- Moving part of a valve that lets oil into a filter housing and stops it running back when the pump stops.
- Datum: z = 0 on the seat's flat face, flow towards +z.
- Seat: bore 16 mm, 8 mm long, below z = 0.
- Carries a rubber ring that does the sealing: 14.2 mm bore, 18.5 outside, 1 mm thick, its body between z = 0.3 and 1.3.
- Spring: 11 mm outside, 0.8 wire, far end at z = 16.5; it gives 5 N when its near end is at z = 3.
- A fixed peg inside the spring ends at z = 15. Lift wanted: 3.5 mm.
- Cast chamber round it: about 21 mm across.
- Hot engine oil, to 150 °C. 100,000 a year.

The loads are a few newtons, so this is a light moulding in PA6-GF30, with no machining.

The head is 18.5 mm across and backs the rubber ring fully. In front of it is a waist of 14.5 mm, then a 15.6 mm collar. The ring stretches over the collar and stays in the waist with a slight grip.

A cross of 1.3 mm fins runs down through the seat's bore, to z = -9, with about 0.3 mm of play all round. At full lift 5.5 mm is still inside, so the poppet can't tip out, and the fins block less of the flow than a solid stem.

A second, smaller cross stands inside the spring and centres it. It ends at z = 11.5, so it meets the peg after exactly 3.5 mm, before the coils close. All fins taper 0.6° to leave the mould.

The model, in CadQuery:

```python
"""Check poppet."""

import math
import cadquery as cq

LIFT = 3.5
SPRING_SEAT = 16.5
CHECK_BORE = 16
CHECK_PEG = 1.5
CHECK_POPPET_D = 18.5
CHECK_HEAD = 3
FACING_BORE, FACING_T, FACING_LIP = 14.2, 1, 0.3  # the check poppet's rubber face


def slope(degrees):
    return math.tan(math.radians(degrees))


def turned(*points):
    """A body of revolution about z from (radius, z) points."""
    return cq.Workplane("XZ").polyline(points).close().revolve(360, (0, 0, 0), (0, 1, 0))


def drafted(length, width, root, tip, draft):
    """A rib along x, length between its end centres. It narrows from z = root to width at z = tip."""
    root_width = width + 2 * abs(tip - root) * slope(draft)
    return (
        cq.Workplane("XY", origin=(0, 0, root))
        .slot2D(length + root_width, root_width)
        .extrude(tip - root, taper=draft)
    )


def poppet(bore, spring_seat, *head):
    # One cross of fins runs in the seat's bore; the other centres the spring and ends the lift
    guide = drafted(bore - 2, 1.3, head[0][1], -9, 0.6)
    peg = drafted(6.2, 1.3, head[-1][1], spring_seat - LIFT, 0.6)
    body = turned(*head)
    for fin in (guide, peg):
        body = body.union(fin.union(fin.rotate((0, 0, 0), (0, 0, 1), 90)))
    return body


# The facing is stretched over a collar into the waist behind it
r, waist, back = CHECK_POPPET_D / 2, FACING_BORE / 2 + 0.15, FACING_LIP + FACING_T

result = poppet(
    CHECK_BORE,
    SPRING_SEAT - CHECK_PEG,
    (0, -0.6),
    (waist + 0.5, -0.6),
    (waist + 0.55, FACING_LIP),
    (waist, FACING_LIP),
    (waist, back),
    (r, back),
    (r - 0.05, CHECK_HEAD),
    (0, CHECK_HEAD),
)
```
